A small diaphragm pump rides on a cross tube under the drone, and its feet are wider than the tube clamps that hold it. Two identical parts per machine bridge the difference; 400 a year.

Measured across the tube from its axis: the clamp's flat top is 38 x 14 mm, with M4 screws at ±14 that come down through your part. The pump's foot lies on top of it, 15 mm wide, with 4.5 mm holes at ±32. The foot has 9 mm openings at ±14, so screw heads may stand there. Underneath, beyond the clamp, there is room for nuts.

The pump weighs 0.51 kg, nearly nine tenths of it over one of the two parts, and the worst shock is 3 g, so allow 7 N at each foot hole. It shakes steadily and gets wet.

Clamp and foot are both flat and lie on top of each other, so a flat strip between them is enough. It is laser-cut from 2 mm 6061-T6 and painted.

The strip is 78 x 14 mm, as wide as the clamp's top, with fully round ends. Their centres fall on the outer holes at ±32, which leaves 4.75 mm of metal all round. All four holes are 4.5 mm: the inner pair passes the clamp screws, the outer pair the pump's bolts, with nuts below.

Each foot hole lies 18 mm outside the clamp screw. At 7 N that is 126 N mm, and across the screw hole the section modulus is 9.5 x 2² / 6 = 6.3 mm³. The stress is 20 MPa, low enough for steady shaking.

The model, in CadQuery:

```python
"""Pump bearer."""

import cadquery as cq

SIDES = (1, -1)
CLEAR = {2.5: 2.9, 3: 3.4, 4: 4.5, 5: 5.5}
PLATE_T = 2
SADDLE_SCREW = 14
PUMP_FOOT_Y = 32
BEARER = (78, 14)

result = (
    cq.Workplane("XY")
    .slot2D(*BEARER)
    .extrude(PLATE_T)
    .pushPoints([(s * x, 0) for x in (SADDLE_SCREW, PUMP_FOOT_Y) for s in SIDES])
    .circle(CLEAR[4] / 2)
    .cutThruAll()
)
```
